A mobile robot's cabinet needs a skin round both sides and the rear; an inner frame bears the load. Heights run from the ground and lengths from the machine's middle, negative toward the operator: the skin starts at height 346 and ends at 523 under a deck 556 mm wide, with its rear edge at 422 and 40 mm corners, and in front it meets a console that stands at −448 up to height 405, then leans back to −380 at 523. On the left it leaves 1.5 mm round a door (−368.5 to 338.5, heights 382.5 to 501.5) and lets cables out at the front edge, heights 476 to 500; on the right it takes a fan at 325, height 435, with M4 screws 82.5 mm apart, and a 22.3 mm inlet at 208, height 430; each side takes M4 screws at −410 and −434, height 374; 50 a year, indoors.

Since the frame bears the arm, the skin can be light: one strip of 1.5 mm DC01, laser-cut flat with every opening, then rolled round the two 40 mm rear corners. One piece leaves no seam at the back, where separate panels would need two long welds to dress.

The side walls end in front on the console's own line, upright and then sloping. The door opening is 710 x 122 mm, which leaves a strip only 20 mm high above it, and the cable notch leaves a neck only 10 mm wide in front of it. Those are the weak places, and the strip stays limp until it is tied to the frame.

For air I cut two fields of eight slots, 66 x 5 mm, in the right wall: one over the fan and one at −310, so the air passes along most of the cabinet.

The sheet is too large to tumble, so its cut edges are broken by 0.3 mm by hand while it is flat. Only the round holes stay as cut, since the screws and the inlet cover them.

The model, in build123d:

```python
"""Cabinet shell."""

import math
from build123d import *

EDGE_BREAK = 0.3  # on cut edges that a hand meets
CLEAR = {2: 2.4, 2.5: 2.9, 3: 3.4, 4: 4.5, 5: 5.5, 6: 6.6, 8: 9, 10: 11}
CABINET_W, CABINET_Z, CABINET_BACK, CABINET_FRONT, CABINET_CORNER, SHEET_T = 556, 346, 422, -448, 40, 1.5
DECK_Z = 523
DECK_FRONT = -380
CONSOLE_SLOPE = 30
CONSOLE_KNEE = DECK_Z - (DECK_FRONT - CABINET_FRONT) / math.tan(math.radians(CONSOLE_SLOPE))
CONTROL_HOLE = 22.3
SIDE_NOTCH_Z = (476, 500)
DOOR_Y = (-370, 340)
DOOR_Z = (381, 503)
CRADLE_SCREWS = ((-410, 374), (-434, 374))
FAN_SCREWS = 82.5
FAN_AT = (325, 435)
VENT_Y = -310
CHARGE_AT = (208, 430)
DOWN = (Align.CENTER, Align.CENTER, Align.MAX)
CUT = Mode.SUBTRACT
BOTH = (1, -1)


def corners(x, y):
    return [(x, y), (-x, y), (-x, -y), (x, -y)]


def outline(points):
    """A face from its corners. A third number rounds the corner, or chamfers it if it is negative."""
    runs = []
    for before, here, after in zip([points[-1], *points[:-1]], points, [*points[1:], points[0]]):
        p, size = Vector(*here[:2]), here[2] if len(here) > 2 else 0
        a, b = (Vector(*before[:2]) - p).normalized(), (Vector(*after[:2]) - p).normalized()
        half = math.radians(a.get_angle(b)) / 2
        back = size / math.tan(half) if size > 0 else -size
        middle = [p + (a + b).normalized() * (size / math.sin(half) - size)] if size > 0 else []
        runs.append([p + a * back, *middle, p + b * back] if size else [p])
    edges = []
    for run, following in zip(runs, [*runs[1:], runs[0]]):
        if len(run) > 1:
            edges.append(Edge.make_three_point_arc(*run) if len(run) == 3 else Edge.make_line(*run))
        if (following[0] - run[-1]).length > 1e-6:
            edges.append(Edge.make_line(run[-1], following[0]))
    face = Face(Wire(edges))
    return face if face.normal_at().Z > 0 else -face


def shifted(points, by, closed=True):
    """The corners of a line moved to its left; the radii follow."""
    moved = []
    for k, here in enumerate(points):
        p = Vector(*here[:2])
        a, b = (p - Vector(*points[k - 1][:2])).normalized(), (Vector(*points[(k + 1) % len(points)][:2]) - p).normalized()
        if not closed:
            a, b = b if k == 0 else a, a if k == len(points) - 1 else b
        q = p + Vector(-a.Y - b.Y, a.X + b.X) * (by / (1 + a.dot(b)))
        moved.append((q.X, q.Y, max(here[2] - by * math.copysign(1, a.cross(b).Z), 1)) if len(here) > 2 else (q.X, q.Y))
    return moved


def folded(points, t):
    """The section of a bent sheet that lies left of a line of corners."""
    return outline([*points, *shifted(points, t, closed=False)[::-1]])


def drill(places, d, depth):
    with Locations(*places):
        Cylinder(d / 2, depth, align=DOWN, mode=CUT)


def rounded(w, h, r, x=0, y=0):
    return outline([(x + u, y + v, r) for u, v in corners(w / 2, h / 2)])


def mirrored(points):
    return [*points, *((-p[0], *p[1:]) for p in reversed(points))]


def cabinet_plan(front, inset=0):
    half = CABINET_W / 2 - inset
    return mirrored([(half, front), (half, CABINET_BACK - inset, CABINET_CORNER - inset)])


def on_side(side, y, z, out=0):
    """A place on the cabinet's left (-1) or right (1) wall, with z pointing outward."""
    return Pos(side * (CABINET_W / 2 + out), y, z) * Rot(0, side * 90, 0)


def cabinet_shell_blank():
    with BuildPart() as part:
        extrude(Pos(0, 0, CABINET_Z) * folded(cabinet_plan(CABINET_FRONT), SHEET_T), DECK_Z - CABINET_Z)
        extrude(Plane.YZ * outline([(CABINET_FRONT, CONSOLE_KNEE), (DECK_FRONT, DECK_Z), (CABINET_FRONT, DECK_Z)]), CABINET_W, both=True, mode=CUT)
        extrude(Plane.YZ * rounded(DOOR_Y[1] - DOOR_Y[0], DOOR_Z[1] - DOOR_Z[0], 1, sum(DOOR_Y) / 2, sum(DOOR_Z) / 2), -CABINET_W, mode=CUT)
        extrude(Plane.YZ * rounded(80, SIDE_NOTCH_Z[1] - SIDE_NOTCH_Z[0], 2, DECK_FRONT - 40, sum(SIDE_NOTCH_Z) / 2), -CABINET_W, mode=CUT)
        drill([on_side(side, *p) for side in BOTH for p in CRADLE_SCREWS], CLEAR[4], SHEET_T)
        drill([on_side(1, *FAN_AT) * Pos(*p) for p in corners(FAN_SCREWS / 2, FAN_SCREWS / 2)], CLEAR[4], SHEET_T)
        drill([on_side(1, *CHARGE_AT)], CONTROL_HOLE, SHEET_T)
        with BuildSketch(Plane.YZ.offset(CABINET_W / 2)):  # air in and out
            with Locations(FAN_AT, (VENT_Y, FAN_AT[1])):
                with GridLocations(0, 9, 1, 8):
                    SlotOverall(66, 5)
        extrude(amount=-SHEET_T, mode=CUT)
    return part.part


blank = cabinet_shell_blank()
t = SHEET_T

across = lambda edge: abs(edge.length - t) < 0.001
with BuildPart() as part:
    add(blank)
    cuts = [face for face in part.faces() if any(map(across, face.edges()))]
    chamfer([edge for face in cuts for edge in face.edges() if not (across(edge) or edge.is_closed)], EDGE_BREAK)

result = part.part
```
